This piece carries a bird-processing head behind a truck. One end plugs into a 2 in receiver, so it must be 50.8 mm square within 0.3 mm, coating included, and a 15.9 mm pin crosses it horizontally 65 mm inside the receiver's mouth. The other end is welded square to the back of an upright sleeve, 50.8 mm wide, with the undersides flush, and a 6 mm stiffening plate stands along the last 127 mm of its top.

The head overhangs the sleeve's back by 52 mm towards the truck, and at least 350 mm must stay clear between it and the mouth. The worst bending is 370 N·m at the mouth, margin included. It sees mud and road salt, and we need 400 a year.

The receiver fixes the outside, so what is left to choose is wall, length and material. Stock 50.8 mm square tube in mild steel S235 with a 3.2 mm wall has a section modulus of about 8,520 mm³, so 370 N·m gives 43 MPa.

From the pin to the sleeve I need at least 65 + 350 + 52 = 467 mm. I make it 509 mm, which leaves 392 mm clear. Another 76 mm runs on past the pin, for 585 mm in all.

The cross hole is 17 mm, for easy entry of the 15.9 mm pin, and chamfered to 20 mm. It goes through the side walls at mid-height, where vertical bending stresses the tube least. The tube is sawn square and drilled, then powder coated after welding. At 80 µm a face, the coat brings the width to 50.96 mm. That leaves 0.14 mm for the tube's own tolerance, so each length must be gauged.

The model, in OpenSCAD:

```openscad
/* Arm, drawn along z: z = 0 is the end welded to the sleeve, and the pin's hole runs along y, which is horizontal in use. */

$fn = 96;

ARM_W = 50.8; // shank for a 2 in (class III) receiver
ARM_L = 585;
ARM_R = 6;
ARM_WALL = 3.2;
RECEIVER_HOLE_AT = 76; // from the arm's end, for the receiver's 5/8 in pin
HITCH_HOLE = 17;
HITCH_CSK = 20;
width = ARM_W;
wall = ARM_WALL;
radius = ARM_R;
length = ARM_L;
holes_at = [ARM_L - RECEIVER_HOLE_AT];

eps = 0.01;

module rounded_square(size, r) {
    offset(r = r) square(size - 2 * r, center = true);
}

module tube() {
    linear_extrude(length)
        difference() {
            rounded_square(width, radius);
            rounded_square(width - 2 * wall, radius - wall);
        }
}

// 90 degree countersunk hole, going down from z = 0
module csk_hole(d, csk, depth) {
    rotate_extrude()
        polygon([
            [0, -depth],
            [d / 2, -depth],
            [d / 2, -(csk - d) / 2],
            [csk / 2 + eps, eps],
            [0, eps]
        ]);
}

difference() {
    tube();
    for (side = [1, -1], z = holes_at)
        translate([0, side * width / 2, z])
            rotate([-90 * side, 0, 0])
                csk_hole(HITCH_HOLE, HITCH_CSK, width / 2);
}
```
